This part joins the breathing base of an M40 cable gland to its cap. Heights are from a datum 2 mm above the base's Ø56 collar.

Below, the PA6 V0 base has a groove out to Ø52.3, floor at -6.5; in it a raised band, Ø49, up to -4; a Ø48 spigot ending at +4.5; then Ø45.6 up to a membrane with its face at +9.3. A 30 x 1.8 O-ring must seal the membrane's inner edge to this part.

Above, the cap has a 45 x 3 thread. Its ramp meets this part at +62.7 on Ø43 and must push that end in 6.5 mm, against a rubber sleeve of Ø38.7 standing at +35.5. The sleeve's 4 mm lip, Ø31.8 to 38.9, needs 10 to 30% squeeze.

Cable: 16 to 28 mm. Torque: 6 Nm, by spanner. Air leaves here, and water must drain. Two mould slides at most; 100,000 a year.

The top has to bend and the foot has to join PA6, so I injection mould it in PA6 V0 and weld it on. A tongue with a 48.4 mm bore overlaps the band by 0.3 mm a side, and a shoulder at +4.5 stops the weld.

Sixteen fingers, 23 mm long and 1.4 mm thick at the root, bend in 6.5 mm at about 3.5% strain. An even strip would see 2.6%, but they thicken to 1.9 mm and so bend mostly at the root. Slots 2.6 mm wide at the tips allow 6.6 mm.

The lip's groove is 2.9 mm wide, which squeezes the 3.55 mm lip by 18%. The O-ring groove leaves 1.35 mm over the membrane, a 25% squeeze.

Six 3.8 mm vents have their sills at +9.3, level with the membrane, so water runs off. They run parallel, three a side, so that two slides form them together with the 50 mm hexagon, the thread and the finger backs. The deep groove behind the thread keeps that wall near 2 mm at the thread's root.

The part in build123d (millimetres):

```python
"""Upper body."""

from math import radians, tan
from build123d import *

DRAFT = 0.6
SLOPE = tan(radians(DRAFT))
EDGE_R = 0.5
THREAD_LEAD = 0.4
PLAY = 0.2
BORE_D = 28.5
COLLAR_D, COLLAR_H, SEAM = 56, 7, 2
VENT_D, VENT_Z, VENT_SPACING, VENT_EDGE = 3.8, 11.2, 18.5, 0.4
SILL_Z = VENT_Z - VENT_D / 2  # the membrane's face is level with the sills, so that water runs off it
ORING_SEAT_BORE, ORING_SEAT_D, ORING_SEAT_H = 30.4, 35.2, 1.35
SPIGOT_D, SPIGOT_TOP = 48, 13.5  # its top ends the welding stroke
FLASH_TRAP = 0.5
LAND_D = 45.6
FLOOR = 2.5
SKIRT_H, SKIRT_FALL = 6.5, 0.6
BODY_AF, BODY_HEX_TOP, BODY_CHAMFER = 50, 17, 0.4
THREAD_D, THREAD_PITCH = 45, 3  # shallow trapezoidal cap thread
THREAD_ROOT_D, GROOVE_ROOT, GROOVE_MOUTH = 43, 1, 2.1
THREAD_TOP = 39.7
HALF_TURNS = 9  # inside the cap the same thread runs on, drawn plain like its mate
TONGUE_D, TONGUE_L = 52, SEAM + COLLAR_H - FLOOR - FLASH_TRAP  # welded into the collar's groove
SHOULDER_Z = SPIGOT_TOP - COLLAR_H - SEAM
SLEEVE_D, SLEEVE_Z = 37, SILL_Z + 2 * PLAY  # its end stays clear of the membrane
CHAMBER_D, ROOF_Z = LAND_D + 2 * PLAY, 14.8  # vent chamber round the sleeve
SEAT_D, SEAT_Z = 33, 35.5
CROWN_D, CROWN_BORE = 41.7, 38.9
FINGERS, FINGER_L = 16, 23
FINGER_D, FINGER_TAPER = 43, 14  # they thicken from the root, and so bend mostly there
SLOT_ROOT, SLOT_TIP = 1.2, 2.6  # closed, the tips are a ring wider than the cap's hole
FINGER_TOP = THREAD_TOP + FINGER_L


def half_section(*corners):
    """An outline in a plane through Z, from (diameter, height) corners."""
    with BuildSketch(Plane.XZ) as outline:
        Polygon(*[(d / 2, z) for d, z in corners], align=None)
    return outline.sketch


def drafted(d, start, end):
    """The two corners of a wall that narrows from diameter d at one height to the other."""
    return (d, start), (d - 2 * SLOPE * abs(end - start), end)


def rims(builder, d):
    """The round edges of diameter d."""
    return builder.edges().filter_by(GeomType.CIRCLE).filter_by(lambda e: abs(2 * e.radius - d) < 0.01)


def thread_groove():
    """Half a turn of the cap thread's groove."""
    outline = half_section((THREAD_ROOT_D, -GROOVE_ROOT / 2), (THREAD_D + PLAY, -GROOVE_MOUTH / 2),
                           (THREAD_D + PLAY, GROOVE_MOUTH / 2), (THREAD_ROOT_D, GROOVE_ROOT / 2))
    with BuildPart() as groove:
        with BuildLine():
            Helix(THREAD_PITCH, THREAD_PITCH / 2, THREAD_D / 2)
        sweep(outline, is_frenet=True)
    return groove.part


def crown_bore(z):
    return CROWN_BORE + 2 * SLOPE * (z - THREAD_TOP), z

groove_top = SILL_Z + ORING_SEAT_H
with BuildPart() as body:
    revolve(half_section(
        (BORE_D, SLEEVE_Z), (ORING_SEAT_BORE, SLEEVE_Z), (ORING_SEAT_BORE, groove_top),  # sleeve
        (ORING_SEAT_D, groove_top), (ORING_SEAT_D, SLEEVE_Z),  # O-ring groove
        *drafted(SLEEVE_D, ROOF_Z, SLEEVE_Z)[::-1], *drafted(CHAMBER_D, SHOULDER_Z, ROOF_Z)[::-1],  # vent chamber
        *drafted(SPIGOT_D + 2 * PLAY, -TONGUE_L, SHOULDER_Z)[::-1], *drafted(TONGUE_D, 0, -TONGUE_L)[::-1],  # tongue
        (COLLAR_D, 0), (COLLAR_D, BODY_HEX_TOP - BODY_CHAMFER), (THREAD_D, BODY_HEX_TOP),  # skirt, hexagon
        (THREAD_D, THREAD_TOP - THREAD_LEAD), (CROWN_D, THREAD_TOP),  # cap thread
        (FINGER_D, THREAD_TOP + FINGER_TAPER), (FINGER_D, FINGER_TOP), crown_bore(FINGER_TOP),  # crown
        crown_bore(BODY_HEX_TOP), (SEAT_D + 2 * SLOPE * (SEAT_Z - BODY_HEX_TOP), BODY_HEX_TOP),  # lip groove
        (SEAT_D, SEAT_Z), (BORE_D + 2 * SLOPE * (SEAT_Z - SLEEVE_Z), SEAT_Z)), Axis.Z)  # seat
    levels = body.faces().filter_by(Plane.XY).group_by(Axis.Z)
    fillet([*levels.group(ROOF_Z).edges(), *levels.group(BODY_HEX_TOP).edges(), *rims(body, SEAT_D), *rims(body, CROWN_D),
            rims(body, COLLAR_D).sort_by(Axis.Z)[0], rims(body, FINGER_D).sort_by(Axis.Z)[-1]], EDGE_R)
    # Spanner flats, over ledges that fall outward
    with BuildSketch(*[Plane.YZ.rotated((0, 0, 60 * k)) for k in range(6)]):
        Polygon((BODY_AF / 2, SKIRT_H), (COLLAR_D / 2 + PLAY, SKIRT_H - SKIRT_FALL),
                (COLLAR_D / 2 + PLAY, BODY_HEX_TOP), (BODY_AF / 2, BODY_HEX_TOP), align=None)
    extrude(amount=COLLAR_D / 4, both=True, mode=Mode.SUBTRACT)
    # Three parallel vents on each side, through the outer wall only
    with BuildPart(mode=Mode.SUBTRACT):
        with BuildSketch(Plane.XZ), Locations((0, VENT_Z)), GridLocations(VENT_SPACING, 0, 3, 1):
            Circle(VENT_D / 2)
        extrude(amount=COLLAR_D / 2, both=True)
        Cylinder(SLEEVE_D / 2 + PLAY, 2 * BODY_HEX_TOP, mode=Mode.SUBTRACT)
    spanner_flats = body.faces().filter_by(GeomType.PLANE).filter_by(lambda f: abs(f.normal_at().Z) < 0.01)
    fillet([edge for flat in spanner_flats for edge in flat.inner_wires().edges()], VENT_EDGE)
    # Round-ended slots between the fingers
    slot_end = THREAD_TOP + SLOT_ROOT / 2
    with BuildSketch(*[Plane.YZ.rotated((0, 0, (k + 0.5) * 360 / FINGERS)) for k in range(FINGERS)]):
        with BuildLine():
            sides = Polyline((SLOT_ROOT / 2, slot_end), (SLOT_TIP / 2, FINGER_TOP),
                             (-SLOT_TIP / 2, FINGER_TOP), (-SLOT_ROOT / 2, slot_end))
            ThreePointArc(sides @ 1, (0, THREAD_TOP), sides @ 0)
        make_face()
    extrude(amount=THREAD_D / 2, mode=Mode.SUBTRACT)
    # Cap thread; it runs out on the hexagon
    groove = thread_groove()
    with BuildPart(mode=Mode.SUBTRACT):
        with Locations(*[Location((0, 0, BODY_HEX_TOP + k * THREAD_PITCH / 2), 180 * (k + 1)) for k in range(HALF_TURNS)]):
            add(groove)
        split(bisect_by=Plane.XY.offset(BODY_HEX_TOP))

result = body.part
```
